The pan and tilt axes of a camera head are each turned by a worm that must also hold them without power. Measure along the worm from its middle.

- Ratio 40:1 to a bronze wheel, 16 mm wide, whose teeth will be cut to suit. The axes are 39.1 mm apart.
- Two 608 bearings (8 × 22 × 7) seat against shoulders at +27 and -27.5 mm.
- The worm goes in endways, through the 22 mm bearing seats.
- A belt pulley with an 8 mm bore sits from +39 to +55 mm.
- Turning, the wheel pushes the worm along its axis with 166 N at up to 267 rpm; a person pushing the head makes that 670 N.
- Greased and enclosed. 200 a year.

Holding without power calls for a single start and a small lead angle. With module 1.5 the wheel's pitch diameter is 60.2 mm, which leaves 18 mm for the worm. The lead angle is then 4.8 deg, and the pair locks at rest once friction exceeds about 0.08.

The thread's outside diameter is 21 mm, so it passes the 22 mm bearing seats. Its length is 28 mm: the wheel can touch it up to 13.4 mm from the middle, and it reaches 14.

Under 670 N the thread's 14.25 mm root sees about 24 MPa of bending, so wear matters more than strength. I take 16MnCr5, turned with a form tool, case hardened and polished, so that the bronze wheel wears first. The 8 mm journals are ground: 8.006 mm for a tight fit in the bearings, 7.99 mm where the pulley slides on.

The model, in build123d:

```python
"""Worm."""

import math
from functools import cache
from build123d import *

MODULE = 1.5
WORM_D = 18
BACKLASH = 0.04
LEAD_ANGLE = math.degrees(math.asin(MODULE / WORM_D))
WORM_LEAD = math.pi * MODULE / math.cos(math.radians(LEAD_ANGLE))
WORM_L, WORM_GAP = 28, WORM_LEAD / 2 + BACKLASH
CHEEK_Y = (26, 34)
TIGHT_8, EASY_8, WORM_SHOULDER, WORM_END = 8.006, 7.99, CHEEK_Y[1] - 7, 55  # k5 under the 608 bearings, g6 in the pulley
CAP_SHIM_T = 0.5  # under the bearing cap; picked from 0.05 to 0.6 in steps of 0.05, to take up the worm's end play
CAP_Y, CAP_SHOULDER = CHEEK_Y[1] + CAP_SHIM_T, WORM_SHOULDER + CAP_SHIM_T
WORM = [
    (0, -CAP_Y), (TIGHT_8 / 2, -CAP_Y), (TIGHT_8 / 2, -CAP_SHOULDER), (6, -CAP_SHOULDER), (6, -WORM_L / 2 - 1), (7, -WORM_L / 2), (WORM_D / 2 + MODULE, -WORM_L / 2), (WORM_D / 2 + MODULE, WORM_L / 2),
    (7, WORM_L / 2), (6, WORM_L / 2 + 1), (6, WORM_SHOULDER), (TIGHT_8 / 2, WORM_SHOULDER), (TIGHT_8 / 2, CHEEK_Y[1]), (EASY_8 / 2, CHEEK_Y[1] + 1), (EASY_8 / 2, WORM_END), (0, WORM_END),
]
CUT = Mode.SUBTRACT


def turned(profile, radius=0, mode=Mode.ADD):
    """A body of revolution about z from (radius, z) points."""
    with BuildSketch() as outline:
        Polygon(*profile, align=None)
        if radius:
            fillet([v for v in outline.vertices() if v.X > 0], radius)
    revolve(Plane.XZ * outline.sketch, Axis.Z, mode=mode)


def broken(profile, edge=0.5):
    """The profile with a lead-in chamfer on each square outside corner."""
    points = []
    for a, b, c in zip(profile[-1:] + profile, profile, profile[1:] + profile[:1]):
        before, after = (Vector(b) - Vector(a)).normalized(), (Vector(c) - Vector(b)).normalized()
        if b[0] > 0 and before.cross(after).Z > 0.99:
            points += [(b[0] - before.X * edge, b[1] - before.Y * edge), (b[0] + after.X * edge, b[1] + after.Y * edge)]
        else:
            points.append(b)
    return points


def plain_turned(profile, edge=0.5):
    with BuildPart() as piece:
        turned(broken(profile, edge))
    return piece.part


WORM_ROOT = WORM_D / 2 - 1.25 * MODULE
FLANK = math.tan(math.radians(20))


@cache
def make_worm():
    """Single start, right hand; a gap faces +x at z = 0. Case hardened and polished; it is run in with its wheel and packed with worm gear grease."""
    tip = WORM_D / 2 + MODULE + 0.3
    start = -4 * WORM_LEAD
    half = lambda r: WORM_GAP / 2 + (r - WORM_D / 2) * FLANK
    with BuildSketch(Plane.XZ) as gap:
        Polygon((WORM_ROOT, start - half(WORM_ROOT)), (tip, start - half(tip)), (tip, start + half(tip)), (WORM_ROOT, start + half(WORM_ROOT)), align=None)
    turn = sweep(gap.sketch, Helix(WORM_LEAD, WORM_LEAD, WORM_D / 2, center=(0, 0, start)), is_frenet=True)
    with BuildPart() as worm:
        with Locations(Rot(0, 0, 100)):
            add(plain_turned(WORM))
        for k in range(8):
            add(turn.moved(Pos(0, 0, k * WORM_LEAD)), mode=CUT)
    return worm.part


result = make_worm()
```
